The second phase of a village substation's 400 V panel is shared out by one horizontal bar, which carries up to 144 A in a cabinet that sees −45 to +40 °C outside. Along the bar from its middle, M6 standoffs hold it at ±370 mm; the supply arrives at +50 mm through a 25 mm round spacer with an M8 bolt; copper links to three breakers leave by M6 bolts at −295, −200 and −105 mm; and M6 cable lugs sit at 218.5, 272.5 and 326.5 mm. The bars of the other phases run 60 mm above and below, centre to centre, and the bar has to pass between two fixed posts 760 mm apart when it is fitted, 300 times a year.

Everything that joins this bar lies on one straight line, so it is a length of flat bar, sawn and drilled in a jig, with no bends.

The section is 30 × 5 mm. At 144 A that is 144/150 = 0.96 A/mm², and 144/((30 − 9) × 5) = 1.4 A/mm² beside the supply bolt's hole. Aluminium is therefore enough, and copper would only add weight and cost. The 30 mm width also gives the 25 mm spacer a full seat, and leaves 30 mm of air to the bars above and below.

The length is 758 mm, so the bar passes between the posts with 1 mm to spare at each end. That still leaves 9 mm from the centre of each standoff hole to the bar's end.

Holes are 6.6 mm for M6 and 9 mm for M8, all on the centre line. Tin keeps the joints from growing the oxide skin that bare aluminium forms, and suits the copper parts bolted to it.

The part in build123d (millimetres):

```python
"""Busbar L2, laid on its back face: x runs along it from its middle, and y is up in the cabinet."""

from build123d import *

RIGHT, BACK, UP = Vector(1, 0, 0), Vector(0, 1, 0), Vector(0, 0, 1)
CUT = Mode.SUBTRACT
BAR_W, BAR_T = 30, 5
CLEAR = {3: 3.4, 4: 4.5, 5: 5.5, 6: 6.6, 8: 9, 10: 11, 12: 13.5, 16: 17.5}
POLE_X = (-150, -50, 50, 150)  # N, L1, L2, L3
BUS_FIX = 740
DECK_W = 760
BREAKER_X = (-295, -200, -105)
BREAKER_POLE = 25
BUS_TAP_X, BUS_TAP_PITCH = 200.5, 18  # the first phase's first cable lug, and the step from each phase's lugs to the next phase's


def about(width, middle=0):
    return middle - width / 2, middle + width / 2


def on(point, way=UP, x=None):
    """The place whose z points along way."""
    return Plane(Vector(point), x_dir=(BACK if abs(way.X) > 0.9 else RIGHT) if x is None else x, z_dir=way).location


def block(xs, ys, zs, mode=Mode.ADD):
    with Locations(tuple(sum(span) / 2 for span in (xs, ys, zs))):
        Box(*(abs(b - a) for a, b in (xs, ys, zs)), mode=mode)


def holes(d, points, way=UP, reach=15):
    """Round holes that run this far to both sides of each point."""
    with Locations(*[on(point, way) for point in points]):
        Cylinder(d / 2, 2 * reach, mode=CUT)


def flat_bar(xs, drilled=(), w=BAR_W, t=BAR_T):
    """drilled: (diameter, places along the bar)."""
    with BuildPart() as part:
        block(xs, about(w), (0, t))
        for d, places in drilled:
            holes(d, [(x, 0) for x in places])
    return part.part


def link_places(phase):
    return [x + (phase - 2) * BREAKER_POLE for x in BREAKER_X]


def tap_places(phase):
    return [BUS_TAP_X + (3 * k + phase - 1) * BUS_TAP_PITCH for k in range(3)]


phase = 2

result = flat_bar(about(DECK_W - 2), [(CLEAR[6], [*about(BUS_FIX), *link_places(phase), *tap_places(phase)]), (CLEAR[8], [POLE_X[phase]])])
```
